- Outer cover for one long side of a patient table's pedestal. A second cover closes the other side; both must come off sideways, round the column inside.
- Datum: the table's pivot axis and the floor, with the lift in its drawn position. The lift goes 155 mm down and 125 mm up from there.
- It moves with the lift, over a fixed plinth that reaches x -425 to 432 and 235 mm to the side, and is 300 mm high. The plinth's head end is half-round, its foot corners have a radius of 80 mm.
- Above it sits a rim with a half-round head end: x -460 to 470, 270 mm to the side, foot corners of 130 mm radius. The rim's underside slopes 13.5° down to the foot, 547 mm high at the axis.
- A safety edge, 15 mm thick, is glued inside the lower rim and stands 6 mm below it.
- An aluminium angle, 480 mm long, holds the cover: its 20 mm leg is glued inside the straight side, just under the upper edge, and its other leg is screwed to the lift's deck.
- Knocked by shoes and trolleys; wiped with disinfectant.
- 150 a year.

The lift fixes the lower edge. At 165 mm it stops 10 mm above the floor when the table is lowest, 4 mm under the safety edge. At the top it is at 290 mm and still overlaps the plinth by 10 mm, so no gap opens.

The plan follows the rim, 270 mm to the side. Inside the safety edge about 18 mm stay free along the plinth's side and round its head end, and 13.6 mm at its foot corners.

The part is one sheet of 5052, 2.3 mm thick: it bends without cracking and does not rust where the paint is chipped. The blank is about 1,295 mm long. Its upper edge is cut so that it lies in the 13.5° slope once bent, from 656 mm high at the head end to 433 mm at the foot.

Seams lie at the middle of head and foot, so the cover lifts off sideways. It has no holes; the angle that holds it and the safety edge are glued inside. Its edges are rounded by 0.3 mm for hands and paint.

The model, in build123d:

```python
"""Near shell."""

import math
from collections import namedtuple
from build123d import *

T23 = 2.28
EDGE_BREAK = 0.3  # cut edges that a hand can meet are broken or rounded so much at the bench, before the coat
PITCH = {3: 0.5, 4: 0.7, 5: 0.8, 6: 1, 8: 1.25, 10: 1.5, 12: 1.75, 16: 1.5, 20: 1.5}
TABLE_X = 1300
BASE_PLAN = (-423, 430, 233, 78)
SHELL_PLAN, SHELL_FOOT, SHELL_TOP, SLANT = (-460, 470, 270, 130), 165, 546, 13.5
PEDAL_PORT_AT, PEDAL_PORT_Z = 169, 204
Z = Vector(0, 0, 1)


def polar(r, degrees):
    return r * math.cos(math.radians(degrees)), r * math.sin(math.radians(degrees))


def circle_of(r, count, first=0):
    return [polar(r, first + 360 * k / count) for k in range(count)]


def path(points, closed=False):
    """Lines through (u, v) or (u, v, radius); corners with a radius are rounded."""
    at, runs = [Vector(p[0], p[1]) for p in points], []
    for k, p in enumerate(points):
        if len(p) < 3 or p[2] <= 0 or not closed and k in (0, len(points) - 1):
            runs.append([at[k]])
            continue
        a, b = (at[k - 1] - at[k]).normalized(), (at[(k + 1) % len(at)] - at[k]).normalized()
        half = math.radians(a.get_angle(b)) / 2
        leg, rise = p[2] / math.tan(half), p[2] / math.sin(half) - p[2]
        runs.append([at[k] + a * leg, at[k] + (a + b).normalized() * rise, at[k] + b * leg])
    edges = []
    for k, run in enumerate(runs):
        if len(run) == 3:
            edges.append(Edge.make_three_point_arc(*run))
        after = runs[(k + 1) % len(runs)][0]
        if (closed or k + 1 < len(runs)) and (after - run[-1]).length > 1e-5:
            edges.append(Edge.make_line(run[-1], after))
    return Wire(edges)


def area(points):
    return sum(a[0] * b[1] - b[0] * a[1] for a, b in zip(points, points[1:] + points[:1])) / 2


def outline(points, *holes):
    """A face in XY that looks up."""
    return Face(path(points if area(points) > 0 else points[::-1], True), [path(h, True) for h in holes])


def shifted(points, by, closed=False):
    """The same run of lines and radii, moved to its left."""
    at, out = [Vector(p[0], p[1]) for p in points], []
    for k, p in enumerate(points):
        before = at[k] - at[k - 1] if closed or k else at[1] - at[0]
        after = at[(k + 1) % len(at)] - at[k] if closed or k + 1 < len(at) else before
        a, b = Z.cross(before.normalized()), Z.cross(after.normalized())
        to = at[k] + (a + b) * (by / (1 + a.dot(b)))
        radius = p[2] if len(p) > 2 else 0
        out.append((to.X, to.Y, radius and max(radius - math.copysign(1, before.cross(after).Z) * by, 1)))
    return out


def band(points, t):
    """The section of a bent sheet: a run of lines and radii, thickened to its left."""
    other = shifted(points, t)
    return outline([points[0][:2], *points[1:-1], points[-1][:2], other[-1][:2], *other[-2:0:-1], other[0][:2]])


def facing(at, out, u=None):
    return Plane(Vector(at), x_dir=u, z_dir=out)


FEATURES = []
Hole = namedtuple("Hole", "at way d depth tap tap_depth sink ream")


def noted(kind, **sizes):
    FEATURES.append((kind, sizes))


def folded(points, t, start, end, plane=Plane.XY):
    """Sheet bent along a run of lines and radii, thickened to its left, and drawn out along the plane's normal."""
    noted("folded", points=points, t=t, start=start, end=end, plane=plane)
    extrude(plane.offset(start) * band(points, t), end - start, dir=plane.z_dir)


def cut_edges(t):
    """The cut edges on both sides of a blank that is so thick, each with the way that one of its faces looks."""
    sides = {}
    for face in faces():
        for edge in face.edges():
            sides.setdefault(edge, []).append(face.normal_at(edge @ 0.5))
    return {e: ways[0] for e, ways in sides.items() if ways[0].get_angle(ways[-1]) > 30 and not 0.9 * t < e.length < 1.1 * t}


def break_rims(t):
    """Rounds both rims of a rolled shell that stands upright, and breaks the edges at its seams."""
    cut = cut_edges(t)
    seams = [e for e in cut if abs((e % 0).Z) > 0.999]
    fillet([e for e in cut if e not in seams], EDGE_BREAK)
    for e in seams:
        extrude(facing(e @ 0 - e % 0, e % 0, cut[e]) * outline(circle_of(EDGE_BREAK, 4)), e.length + 2, dir=e % 0, mode=Mode.SUBTRACT)


def run_out(h):
    """A thread whose drill would break through the wall, or nearly, is tapped right through."""
    rim = Plane(h.at, z_dir=h.way)
    starts = [rim.from_local_coords(polar(h.d / 2, a)) for a in (40, 220)]
    exits = [min(((at - h.at).dot(h.way) for at, out in solid().find_intersection_points(Axis(s, h.way)) if out.dot(h.way) > 0 and (at - h.at).dot(h.way) > 1.5), default=math.inf) for s in starts]
    if max(exits) > h.depth + 0.3 * h.d + 1.5:
        return h
    deep = max(exits) + 2.2 * PITCH[h.tap]
    return h._replace(tap_depth=max(deep, h.tap_depth), depth=max(deep + 2 * PITCH[h.tap], h.depth))


def holes(*wanted):
    """Drilled holes with the drill's point; threads are plain, at the major diameter."""
    tools = []
    for h in (run_out(h) if h.tap else h for h in wanted):
        noted("hole", hole=h)
        r, wide = (h.ream or h.d) / 2, h.sink / 2
        mouth = [(wide, -1), (wide, 0), (r, wide - r)] if h.sink else [(h.tap / 2, 0), (h.tap / 2, h.tap_depth), (r, h.tap_depth)] if h.tap else [(r, 0)]
        half = [(0, mouth[0][1]), *mouth, (r, h.depth), *([(h.d / 2, h.depth)] if h.ream else []), (0, h.depth + 0.3 * h.d)]
        tools.append(Plane(h.at, z_dir=h.way) * Solid.revolve(Plane.XZ * outline(half), 360, Axis.Z))
    if tools:
        add(tools, mode=Mode.SUBTRACT)


def drilled(at, way, d, depth, ream=0):
    return Hole(Vector(at), Vector(way), d, depth, 0, 0, 0, ream)


def stand_on(at, up, toward=None):
    """The place of a piece whose z points up from a face, and whose x points toward."""
    return Plane(Vector(at), x_dir=toward, z_dir=up).location


TABLE = Pos(TABLE_X, 0, 0)
HEAD_CENTRE = BASE_PLAN[0] + BASE_PLAN[2]
DECK = TABLE * Pos(0, 0, SHELL_TOP) * Rot(0, SLANT, 0)
PEDAL_PORT = stand_on(Vector(HEAD_CENTRE, 0, PEDAL_PORT_Z) + polar(SHELL_PLAN[2] + 0.1, PEDAL_PORT_AT), polar(1, PEDAL_PORT_AT))


def half_plan(plan, side):
    """One side of a plan, between the seams at the head end and at the foot, running clockwise."""
    head, foot, half, r = plan
    run = [(head, 0), (head, half, half - 0.5), (foot, half, r), (foot, 0)]
    return run if side > 0 else [(p[0], -p[1], *p[2:]) for p in run[::-1]]


side = -1

run = shifted(half_plan(SHELL_PLAN, side), -T23)
run = [(u, v if v else side * 0.4, r) for u, v, r in run]
top = Plane(TABLE.inverse() * DECK)
with BuildPart() as p:
    folded(run, T23, SHELL_FOOT, SHELL_TOP + 120)
    noted("mitred", plane=top)
    split(bisect_by=top, keep=Keep.BOTTOM)
    break_rims(T23)
    if side > 0:
        holes(drilled(PEDAL_PORT.position, -PEDAL_PORT.z_axis.direction, 25, 6))

result = p.part
```
